Behind a servo motor's body, this piece carries the rear bearing, encoder and cable connector. Z runs rearward from the mounting face, Y up from the shaft; mm.

- Body: ends at Z 155, bore 49; M2.5 threads at (±24.5, 14.7), (±14.7, −24.5). Keys for bolts at (±22.3, ±22.3) pass alongside.
- Bearing: 22 outside, Z 145.5 to 152.5, 33 N; free to slide. A 40 N spring takes 2 behind it.
- Encoder: 35 across, Z 164 to 187, fitted from the rear; its 11 mm hub, on the shaft's 8 mm end, reaches forward to Z 157 and turns; its strap seats at Z 163.6, with M2 screws at (17.1, 9.9), (−17.1, −9.9).
- Lead duct: nose 11 × 5, at Y 17.8, ends at Z 159; it widens forward, to 11.7 × 5.3 at Z 154.5.
- Connector: 28 square, centred on Y 27.5, Z 171; M3 screws 22.6 apart; bung 20 × 2.5 beneath.
- Earth screw: M3 at (−16, 5).
- Cover: spigot 46.96 × 3.5 from Z 190; M2 screws at (±10.3, ±17.9).
- Dust-protected, IP50; 20,000 yearly.

So many faces on one piece call for a casting: A380, die cast, with its encoder room opening to the rear and the bearing hub to the front.

A 4.5 mm web parts the two sides. The spigot, 48.96 mm, and the bearing seat are turned in one chucking, which keeps the bearing true to the body. The seat is 22.014 mm, so the ring slides; an O-ring groove in it stops creep, and its floor at Z 154.5 leaves the spring its 2 mm.

The front flange of the piece follows the body's ribs for the screws, with scooped corners. Behind it the shell is round, about 51 to 52 mm across, and clears the keys. The room tapers 1.7° per side for the core, and two raised pads meet the encoder's strap.

On top a flat pad, about 30 mm wide, takes the connector. Its 15 mm lead hole has a 20 mm recess for the bung. A tapered window in the web receives the duct's nose with about 0.2 mm a side at its narrow end.

The part in build123d (millimetres):

```python
"""Rear shield."""

from functools import cache
from math import cos, hypot, radians, sin, tan
from build123d import *

PITCH = {2: 0.4, 2.5: 0.45, 3: 0.5, 4: 0.7}
CLEARANCE = {2: 2.2, 2.5: 2.7, 3: 3.4, 4: 4.5}
BODY_GLAND_W = 1.4
BODY_GLAND_DEPTH = 0.8
LEAD_IN = 0.4
SPIGOT_PLAY = 0.04
STOCK = 0.5  # on cast faces that are machined
CAST_R = 0.6  # in cast corners
FRAME = 55
AXIS_HEIGHT = FRAME / 2
HOUSING_END = 155
RIB_EDGE, RIB_R, SCOOP_R = 17.5, 1, 4.5
FLUTE_AT, FLUTE_R, FLUTE_DEPTH = 8, 4.7, 2.2
REAR_BORE = 49
REAR_SCREWS = [(24.5, 14.7), (-24.5, 14.7), (-14.7, -24.5), (14.7, -24.5)]
REAR_BEARING, REAR_BEARING_AT = (8, 12.5, 22, 7), 145.5  # 608
REAR_SEAT_D = REAR_BEARING[2] + 0.014  # G6: at its tightest and at 0 C the ring still slides
CREEP_GLAND_DEPTH = 0.85  # a greased O-ring in the seat, squeezed 15%, keeps the outer ring from creeping
REAR_CREEP_AT = REAR_BEARING_AT + REAR_BEARING[3] / 2
DUCT_NOSE = (11, 5, 17.8)
LOBES_END, SHIELD_END, SHELL_D, SHELL_DRAFT = 161.5, 190, 52.2, 1
PAD_W, PAD_R, SWIVEL_AT = 33, 3, 171
PAD_HOLE, PAD_HOLE_DEPTH = 15, 7
GROMMET_D = 20
GROMMET_T = 2.5
SHIELD_SPIGOT_AT, SHIELD_GLAND_AT, SHIELD_POCKET_D = 150, 152, 43.6
SHIELD_HUB_D, SHIELD_HUB_AT, SPRING_SEAT, SHIELD_HOLE = 27, 144, 154.5, 15
CAVITY_D, CAVITY_FLOOR, CAVITY_DRAFT, MOUTH_D = 46.4, 159, 1.7, 47
LOBE_EDGE_R, LOBE_BLEND_R = 0.5, 0.6
WINDOW_PLAY = 1.7  # round the duct's nose, at the window's wide end
COVER_SCREWS = [(10.3, 17.9), (-10.3, 17.9), (-10.3, -17.9), (10.3, -17.9)]
COVER_BOSS = 4
COVER_THREAD = 5
COVER_SPIGOT = 3.5
MOUTH_AT = SHIELD_END - COVER_SPIGOT - BODY_GLAND_DEPTH  # an O-ring on each boss seals its screw hole
EARTH_AT = (-16, 5)
ENCODER_AT = 164
TETHER_T = 0.4
TETHER_SCREW, TETHER_ANGLE, TETHER_EYE_WALL = 19.7, 30, 1.1
TETHER_SEAT = ENCODER_AT - TETHER_T
BASE_SCREW = 22.6
BASE_THREAD = 5.5


def polar(r, angle):
    return r * cos(radians(angle)), r * sin(radians(angle))


def lean(depth, angle):
    return depth * tan(radians(angle))


def turned(*points):
    """A solid of revolution about Z through (radius, z) corners."""
    with BuildPart() as part:
        with BuildSketch(Plane.XZ):
            Polygon(*points, align=None)
        revolve(axis=Axis.Z)
    return part.part


def ring(bore, d, z0, z1):
    return turned((bore / 2, z0), (d / 2, z0), (d / 2, z1), (bore / 2, z1))


def drafted(d, z0, z1, angle):
    """A round boss or core that is d across at z0 and narrows toward z1."""
    return turned((0, z0), (d / 2, z0), (d / 2 - lean(abs(z1 - z0), angle), z1), (0, z1))


def drafted_prism(outline, z0, z1, angle):
    """An outline that has its size at z0 and narrows toward z1."""
    with BuildPart() as part:
        extrude(Pos(Z=z0) * outline, z1 - z0)
        walls = part.faces() - part.faces().filter_by(Axis.Z)
        draft(walls, Plane((0, 0, z0), z_dir=(0, 0, z1 - z0)), angle)
    return part.part


def circles_at(part, z):
    """The round edges that lie at z, smallest first."""
    return part.edges().filter_by(GeomType.CIRCLE).filter_by_position(Axis.Z, z - 0.01, z + 0.01).sort_by(SortBy.RADIUS)


def drill_depth(d, thread):
    return thread + 2 * PITCH[d]


def tapped(d, thread):
    """A blind tapped hole that runs down from z = 0."""
    core, depth = (d - PITCH[d]) / 2, drill_depth(d, thread)
    return turned((0, 0), (d / 2, 0), (d / 2, -thread), (core, -thread), (core, -depth), (0, -depth - lean(core, 20)))


def facing(z, way):
    """Places a hole or screw in a face at z that looks along +Z (way 1) or -Z (way -1)."""
    return Location((0, 0, z), (0, 0 if way > 0 else 180, 0))


def pattern(points, z, way):
    return [Pos(x, y) * facing(z, way) for x, y in points]


TETHER_SCREWS = [polar(TETHER_SCREW, TETHER_ANGLE + turn) for turn in (180, 0)]
BASE_SCREWS = [(x * BASE_SCREW / 2, y * BASE_SCREW / 2) for x, y in ((1, 1), (-1, 1), (-1, -1), (1, -1))]
PAD = Plane(origin=(0, AXIS_HEIGHT, SWIVEL_AT), x_dir=(-1, 0, 0), z_dir=(0, 1, 0)).location


@cache
def ribbed_outline():
    """The housing's section: corners scooped out for the bolts, two flutes in each side and in the underside."""
    flute = FRAME / 2 - FLUTE_DEPTH + FLUTE_R
    with BuildSketch() as outline:
        Rectangle(FRAME, FRAME)
        with GridLocations(2 * RIB_EDGE + FRAME, 2 * RIB_EDGE + FRAME, 2, 2):
            RectangleRounded(FRAME, FRAME, SCOOP_R, mode=Mode.SUBTRACT)
        with GridLocations(2 * flute, 2 * FLUTE_AT, 2, 2):
            Circle(FLUTE_R, mode=Mode.SUBTRACT)
        with Locations((FLUTE_AT, -flute), (-FLUTE_AT, -flute)):
            Circle(FLUTE_R, mode=Mode.SUBTRACT)
        fillet([v for v in outline.vertices() if max(abs(v.X), abs(v.Y)) > FRAME / 2 - 0.01], RIB_R)
    return outline.sketch


def creep_gland(seat, z):
    return ring(0, seat + 2 * CREEP_GLAND_DEPTH, z - BODY_GLAND_W / 2, z + BODY_GLAND_W / 2)


def shield_cavity():
    """The encoder's room, less the bosses for the cover screws and the pads for the tether."""
    mouth = SHIELD_END + STOCK
    with BuildPart() as room:
        with BuildSketch(Plane.XY.offset(mouth).reverse()) as outline:
            Circle(CAVITY_D / 2)
            for x, y in COVER_SCREWS:
                SlotCenterPoint((1.2 * x, 1.2 * y), (x, y), COVER_BOSS, mode=Mode.SUBTRACT)
            fillet([v for v in outline.vertices() if hypot(v.X, v.Y) > CAVITY_D / 2 - 0.01 and abs(v.Y) > 1], 1.8)
        extrude(amount=mouth - CAVITY_FLOOR, taper=CAVITY_DRAFT)
        fillet(room.edges().group_by(Axis.Z)[0], CAST_R)
        with BuildSketch(Plane.XY.offset(CAVITY_FLOOR)):
            for x, y in TETHER_SCREWS:
                SlotCenterPoint((1.2 * x, 1.2 * y), (x, y), CLEARANCE[2] + 2 * TETHER_EYE_WALL + 0.6)
        extrude(amount=TETHER_SEAT - CAVITY_FLOOR, taper=4.5, mode=Mode.SUBTRACT)
    return room.part


def shield_lobes():
    """The flange that repeats the housing's outline; its back has a rounded edge and blends into the round shell."""
    face = HOUSING_END - STOCK
    shell = SHELL_D / 2 - lean(LOBES_END - face, SHELL_DRAFT)
    with BuildPart() as lobes:
        add(drafted_prism(ribbed_outline(), face, LOBES_END, 2))
        fillet(lobes.edges().group_by(Axis.Z)[-1], LOBE_EDGE_R)
    with BuildPart() as blend:
        add(ring(2 * shell - 1, 2 * (shell + LOBE_BLEND_R) - 0.3, LOBES_END, LOBES_END + 0.8 * LOBE_BLEND_R))
        with Locations((0, 0, LOBES_END + LOBE_BLEND_R - 0.02)):
            Torus(shell + LOBE_BLEND_R - 0.05, LOBE_BLEND_R, mode=Mode.SUBTRACT)
        extrude(lobes.faces().sort_by(Axis.Z)[-1], LOBE_BLEND_R, mode=Mode.INTERSECT)
    return lobes.part + blend.part


def shield_casting():
    face, end = HOUSING_END - STOCK, SHIELD_END + STOCK
    with BuildPart() as part:
        with BuildSketch(Plane.XY.offset(face)) as shell:
            Circle(SHELL_D / 2)
            RectangleRounded(PAD_W, AXIS_HEIGHT + 0.9, PAD_R, align=(Align.CENTER, Align.MIN))
            fillet([v for v in shell.vertices() if 1 < v.Y < AXIS_HEIGHT - PAD_R], 2)
        extrude(amount=end - face, taper=SHELL_DRAFT)
        fillet(part.edges().group_by(Axis.Z)[-1], 1.2)
        add(shield_lobes())
        add(drafted(REAR_BORE + 2 * STOCK, face, SHIELD_SPIGOT_AT, 2.5))
        add(drafted(SHIELD_POCKET_D, SHIELD_SPIGOT_AT, face, 4.5), mode=Mode.SUBTRACT)
        add(drafted(SHIELD_HUB_D, SHIELD_HUB_AT, face, -3))
        fillet([edge for edge in circles_at(part, face) if edge.is_closed], CAST_R)
        add(drafted(REAR_BEARING[2] - STOCK, SHIELD_HUB_AT, SPRING_SEAT - STOCK, 3), mode=Mode.SUBTRACT)
        add(shield_cavity(), mode=Mode.SUBTRACT)
        add(drafted(SHIELD_HOLE, face, SPRING_SEAT - 1, -5), mode=Mode.SUBTRACT)
        add(drafted(SHIELD_HOLE, face, CAVITY_FLOOR, -5), mode=Mode.SUBTRACT)
        with BuildSketch(Plane(facing(CAVITY_FLOOR, -1))):  # the window for the lead duct
            with Locations((0, DUCT_NOSE[2])):
                SlotOverall(DUCT_NOSE[0] + WINDOW_PLAY, DUCT_NOSE[1] + WINDOW_PLAY)
        extrude(amount=CAVITY_FLOOR - face, taper=4.5, mode=Mode.SUBTRACT)
    return part.part


spigot, seat, mouth = (REAR_BORE - SPIGOT_PLAY) / 2, REAR_SEAT_D / 2, MOUTH_D / 2
with BuildPart() as part:
    add(shield_casting())
    add(turned((0, SHIELD_HUB_AT - 1), (spigot - LEAD_IN, SHIELD_HUB_AT - 1), (spigot - LEAD_IN, SHIELD_SPIGOT_AT),
               (spigot, SHIELD_SPIGOT_AT + LEAD_IN), (spigot, HOUSING_END), (FRAME, HOUSING_END), (FRAME, SHIELD_END),
               (mouth + 0.3, SHIELD_END), (mouth, SHIELD_END - 0.7), (mouth, MOUTH_AT), (0, MOUTH_AT)), mode=Mode.INTERSECT)
    add(turned((0, SHIELD_HUB_AT), (seat + LEAD_IN, SHIELD_HUB_AT), (seat, SHIELD_HUB_AT + LEAD_IN), (seat, SPRING_SEAT),
               (0, SPRING_SEAT)), mode=Mode.SUBTRACT)
    add(ring(REAR_BORE - 2 * BODY_GLAND_DEPTH, FRAME, SHIELD_GLAND_AT, SHIELD_GLAND_AT + BODY_GLAND_W), mode=Mode.SUBTRACT)
    add(creep_gland(REAR_BEARING[2], REAR_CREEP_AT), mode=Mode.SUBTRACT)
    split(bisect_by=Plane(PAD), keep=Keep.BOTTOM)
    with Locations(PAD):
        add(ring(0, PAD_HOLE, -PAD_HOLE_DEPTH, 0), mode=Mode.SUBTRACT)
        add(ring(0, GROMMET_D, -GROMMET_T, 0), mode=Mode.SUBTRACT)
        with Locations(BASE_SCREWS):
            add(tapped(3, BASE_THREAD), mode=Mode.SUBTRACT)
    with Locations(REAR_SCREWS):
        add(ring(0, CLEARANCE[2.5], HOUSING_END, LOBES_END), mode=Mode.SUBTRACT)
    with Locations(pattern(COVER_SCREWS, MOUTH_AT, 1)):
        add(tapped(2, COVER_THREAD), mode=Mode.SUBTRACT)
    with Locations(TETHER_SCREWS):
        add(ring(0, 2, HOUSING_END - STOCK, TETHER_SEAT), mode=Mode.SUBTRACT)
    with Locations(EARTH_AT):
        add(ring(0, 3, HOUSING_END - STOCK, CAVITY_FLOOR), mode=Mode.SUBTRACT)

result = part.part
```
